Underside of a small indoor drone's body, 500,000 a year. Millimetres: z from the floor, y aft, x sideways.
- Closes an opening of half width 16.0 in a rim at z 12.4, from y -37.3 to 28.8. The rim's outside is at x ±17.05, and at ±17.2 by z 14. Stay above z 7.
- Fixed by 1.4 x 5 screws with 2.7 heads at (±12.5, -30.5) and (±13.5, 17.6). In front they also clamp a 0.8 board whose underside is at z 12.8; behind they enter bosses ending at z 12.8.
- A hot plate (x ±10.8, y -28.4 to 3.4, underside z 10.35) needs air.
- At y 11.6, two 5.9 sleeves at x ±7.25 reach down to z 8.4, and a camera at x 0 looks down from z 9.7.
- Antennas overhang the flanks to x 18.9, y -28.3 to -14.5; cover their leads, which loop out to x 14.7 at z 11.
- Close an 8.2 wide notch in the right wall at y 0, up to a button at z 13.9.
- Leave finger room under the tail, and clear the wall of the frame's own finger notch, which comes down to the rim: 16.6 wide at y 25.4, 22.3 wide at y 28.8.

Everything this cover must let through, air, light and screws, passes straight down. So I make it a shallow PC-ABS dish, injection moulded with a 1.1 mm wall, and let the outer mould half form all the openings in the line of draw, without slides.

Its underside is at z 8. Seven slots lie under the hot plate between 1.5 mm ribs. The tail end is notched for the finger.

The two sleeves get 6 mm windows. The camera's eye is 2.2 mm wide and flares to 4.8 mm, so that the edge stays out of its view.

Each screw head sits in a 2.9 mm counterbore on 1.4 mm of plastic. With the board clamped too, 2.8 mm of the front screws is left for thread, and 3.6 mm of the rear ones.

A hollow wing on each side gives the antenna leads room to turn, and a tab 8 mm wide fills the button's notch to 0.1 mm below the button.

The part in CadQuery (millimetres):

```python
"""Belly cover."""

from math import hypot, radians, tan
import cadquery as cq

WALL = 0.9
DRAFT = 1.0
FIT = 0.1  # play between mouldings
SIDES = (1, -1)
RIM_Z, PARTING_Z = 12.4, 15
CHINE = [(RIM_Z, 17.05, -38.35, 29.8), (PARTING_Z, 17.3, -38.5, 29.9)]
NOSE_R, NOSE_SHARE, FACET_LENGTH, CORNER_R = 37, 0.74, 6.4, 5
TAIL_LENGTH, TAIL_TAPER, TAIL_R = 13.5, 1.5, 40
FINGER_NOTCH = (26.8, 7.5, 10.2)
TAIL_Y = CHINE[1][3]
BUTTON_W = 8
BUTTON_H = 2
BELLY = [(12.8, 15.87, -37.2, 28.65), (11.8, 15.75, -36.85, 28.5), (10.8, 15.4, -35.9, 28.1), (9.4, 14.7, -33.5, 27.0), (7.8, 13.5, -29.6, 24.6)]
BELLY_TOP, BELLY_Z, KEEL_HALF, STEP_HALF, STEP_Z = BELLY[0][0], 8, 11.1, 12.3, 9.5
BELLY_WALL = 1.1
BELLY_NOTCH = 1.6  # how much wider than the frame's finger notch
WING = [(STEP_Z, 16.3, -26.8, -10.4), (BELLY_TOP - 0.05, 18.8, -27.1, -11.2), (14, 18.7, -27, -11.3)]  # a wing under each antenna. Levels: height, half width, front, rear
WING_ROOT_X, WING_TAPER = 13.5, 1.2  # its rear end runs out into the side, by so much along for each mm across
LAP_X, LAP_Z = CHINE[1][1] + FIT, RIM_Z - FIT  # its edge laps over the frame's rim
COVER_SCREWS = [(s * x, y) for x, y in ((12.5, -30.5), (13.5, 17.6)) for s in SIDES]
SCREW = dict(d=1.4, length=5, head_d=2.7, head_h=1.16, pilot=1.1, clear=1.6)
COUNTERBORE_D = 2.9
SCREW_SEAT_Z, BOSS_Z = 11.4, BELLY_TOP
VENT_PITCH, VENT_W, VENT_HALF, VENT_FRONT, VENT_REAR, GROOVE_DEPTH = 3.1, 1.6, 10.4, -28.2, 3, 0.5
SENSOR_Y, SENSOR_X, SENSOR_D, OVAL_L, OVAL_W, OVAL_DEPTH = 11.6, 7.25, 6, 21.4, 6.9, 0.2
FLOW_MOUTH_D, FLOW_EYE_D, SENSOR_PAD_Z = 4.8, 2.2, 9.4
BOARD_Z, BOARD_T = BOSS_Z, 0.8
BOARD_TOP = BOARD_Z + BOARD_T
PORT_Z = BOARD_TOP + 1.3  # height of the charging port and the button


def symmetric(side):
    """The points of a closed outline, from those of its right half."""
    return [*side, *[(-a, b) for a, b in reversed(side)]]


def plan(z, half, nose, tail):
    """The body's outline from above: a bowed nose, a facet at each front corner and a tapering tail."""
    x = NOSE_SHARE * half
    right = [(x, nose + x * x / (2 * NOSE_R)), (half, nose + FACET_LENGTH), (half, tail - TAIL_LENGTH), (half - TAIL_TAPER, tail)]
    outline = (
        cq.Workplane("XY", origin=(0, 0, z))
        .polyline(symmetric(right))
        .threePointArc((0, nose), right[0])
        .close()
        .val()
    )
    outline = outline.fillet2D(CORNER_R, sorted(outline.Vertices(), key=lambda v: v.Y)[:4])
    return outline.fillet2D(TAIL_R, [v for v in outline.Vertices() if abs(v.Y - tail + TAIL_LENGTH) < 0.01])


def hull(levels):
    return cq.Workplane(obj=cq.Solid.makeLoft([plan(*level) for level in levels]))


def inset(levels, wall):
    """The levels of a surface that lies one wall inside."""
    out = []
    for k, (z, *sizes) in enumerate(levels):
        below, above = levels[max(k - 1, 0)], levels[min(k + 1, len(levels) - 1)]
        steps = [wall * hypot(1, (b - a) / (above[0] - below[0])) for a, b in zip(below[1:], above[1:])]
        out.append((z, sizes[0] - steps[0], sizes[1] + steps[1], sizes[2] - steps[2]))
    return out


def tail_notch(notch, low, high, grow=0.0, taper=0.0):
    """A finger notch in the tail, as a cutter between two heights."""
    y, inner, outer = notch
    beyond = outer + (outer - inner) * 4 / (TAIL_Y - y)
    sections = []
    for z, more in ((low, grow), (high, grow + (high - low) * tan(radians(taper)))):
        side = [(inner + more * 0.6, y - more), (beyond + more * 1.3, TAIL_Y + 4)]
        outline = cq.Wire.makePolygon([cq.Vector(a, b, z) for a, b in symmetric(side)], close=True)
        sections.append(outline.fillet2D(1.5, sorted(outline.Vertices(), key=lambda v: v.Y)[:2]))
    return cq.Workplane(obj=cq.Solid.makeLoft(sections))


def tray(wall=0.0):
    """The belly's outer form, or what lies one wall inside it: a shallow dish with a keel along its middle."""
    side = [(KEEL_HALF - wall * 0.5, BELLY_Z + wall), (STEP_HALF - wall * 0.5, STEP_Z + wall), (20, STEP_Z + wall), (20, 20)]
    keel = cq.Workplane("XZ").polyline(symmetric(side)).close().extrude(45, both=True)
    return hull(inset(BELLY, wall)).intersect(keel)


def wings(levels):
    """A pair of wings on the belly cover, or the room in them."""
    sections = []
    for z, half, front, rear in levels:
        points = [(WING_ROOT_X, front), (half, front), (half, rear), (WING_ROOT_X, rear + WING_TAPER * (half - WING_ROOT_X))]
        sections.append(cq.Wire.makePolygon([cq.Vector(a, b, z) for a, b in points], close=True))
    return cq.Workplane(obj=cq.Solid.makeLoft(sections, True)).mirror("YZ", union=True)


def wing_rooms(wall=BELLY_WALL):
    """The antennas' leads turn in them."""
    (low, low_half, front, rear), (high, high_half, *_) = WING[:2]
    lean = (high_half - low_half) / (high - low)
    return wings([(z, low_half + lean * (min(z, LAP_Z) - low) - wall * hypot(1, lean), front + wall, rear - wall - 1) for z in (low + wall, LAP_Z, high + 0.2)])


def rim_room():
    """What the wings leave free for the frame's rim; each lap ends square."""
    _, tip, front, rear = WING[1]
    side = [(LAP_X, front - 0.5), (LAP_X, rear), (tip + 1, rear), (tip + 1, rear + WING_TAPER * (tip - WING_ROOT_X) + 0.3)]
    return cq.Workplane("XY", origin=(0, 0, LAP_Z)).polyline(symmetric(side)).close().extrude(5)


def vents():
    """Seven slots between six ribs."""
    height = SENSOR_PAD_Z + 0.6
    ribs = cq.Workplane("XY").rarray(VENT_PITCH, 1, 6, 1).rect(VENT_PITCH - VENT_W, 80).extrude(height)
    oval = cq.Workplane("XY").pushPoints([(0, SENSOR_Y)]).slot2D(OVAL_L + 0.8, OVAL_W + 0.8).extrude(height)
    return (
        cq.Workplane("XY")
        .pushPoints([(0, (VENT_FRONT + SENSOR_Y) / 2)])
        .rect(2 * VENT_HALF, SENSOR_Y - VENT_FRONT)
        .extrude(height)
        .edges("|Z and <Y")
        .fillet(1.8)
        .cut(ribs)
        .cut(oval)
    )


def belly_openings():
    """Vents, sensor windows and screw holes: all that the belly's outer mould half forms."""
    groove_end = cq.Workplane("XY", origin=(0, VENT_REAR + 10, BELLY_Z + GROOVE_DEPTH)).box(30, 20, 5, centered=(True, True, False))
    oval = cq.Workplane("XY").pushPoints([(0, SENSOR_Y)]).slot2D(OVAL_L, OVAL_W).extrude(BELLY_Z + OVAL_DEPTH)
    windows = cq.Workplane("XY").pushPoints([(s * SENSOR_X, SENSOR_Y) for s in SIDES]).circle(SENSOR_D / 2).extrude(SENSOR_PAD_Z)
    flow_mouth = cq.Solid.makeCone(FLOW_MOUTH_D / 2, FLOW_EYE_D / 2, 0.9, cq.Vector(0, SENSOR_Y, BELLY_Z + OVAL_DEPTH))
    flow_eye = (
        cq.Workplane("XY", origin=(0, SENSOR_Y, BELLY_Z + OVAL_DEPTH))
        .circle(FLOW_EYE_D / 2)
        .extrude(SENSOR_PAD_Z - BELLY_Z - OVAL_DEPTH)
    )
    counterbores = cq.Workplane("XY").pushPoints(COVER_SCREWS).circle(COUNTERBORE_D / 2).extrude(SCREW_SEAT_Z)
    screw_holes = cq.Workplane("XY").pushPoints(COVER_SCREWS).circle(SCREW["clear"] / 2).extrude(BOSS_Z)
    return (
        vents()
        .cut(groove_end)
        .union(oval)
        .union(windows)
        .union(flow_mouth)
        .union(flow_eye)
        .union(counterbores)
        .union(screw_holes)
    )


def belly_fittings():
    """Screw bosses, the pad behind the sensor row and the wall of the finger notch."""
    inside = cq.Workplane("XY", origin=(0, (VENT_REAR + SENSOR_Y + 4.5) / 2, BELLY_Z)).box(
        2 * STEP_HALF, SENSOR_Y + 4.5 - VENT_REAR, SENSOR_PAD_Z - BELLY_Z, centered=(True, True, False)
    )
    for x, y in COVER_SCREWS:
        inside = inside.union(
            cq.Solid.makeCone(COUNTERBORE_D / 2 + WALL + 0.1, COUNTERBORE_D / 2 + WALL, BOSS_Z - BELLY_Z, cq.Vector(x, y, BELLY_Z))
        )
    return inside.union(tail_notch(FINGER_NOTCH, BELLY_Z, 14, grow=BELLY_NOTCH + BELLY_WALL + 0.2, taper=-DRAFT))


def make_belly_cover():
    # A tab closes the button's notch.
    inner, outer, top = BELLY[0][1], CHINE[0][1], PORT_Z - BUTTON_H / 2 - FIT
    tab = (
        cq.Workplane("XZ")
        .polyline([(0.6 - inner, RIM_Z - 1), (0.6 - inner, BELLY_TOP), (-inner, BELLY_TOP), (-inner, top), (-outer, top), (-outer, RIM_Z)])
        .close()
        .extrude(BUTTON_W / 2, both=True)
    )
    return (
        wings(WING)
        .cut(rim_room())
        .union(tray())
        .union(tab)
        .cut(tray(BELLY_WALL).cut(belly_fittings()))
        .cut(wing_rooms())
        .cut(tail_notch(FINGER_NOTCH, 7, 14, grow=BELLY_NOTCH, taper=-DRAFT))
        .cut(belly_openings())
    )


result = make_belly_cover()
```
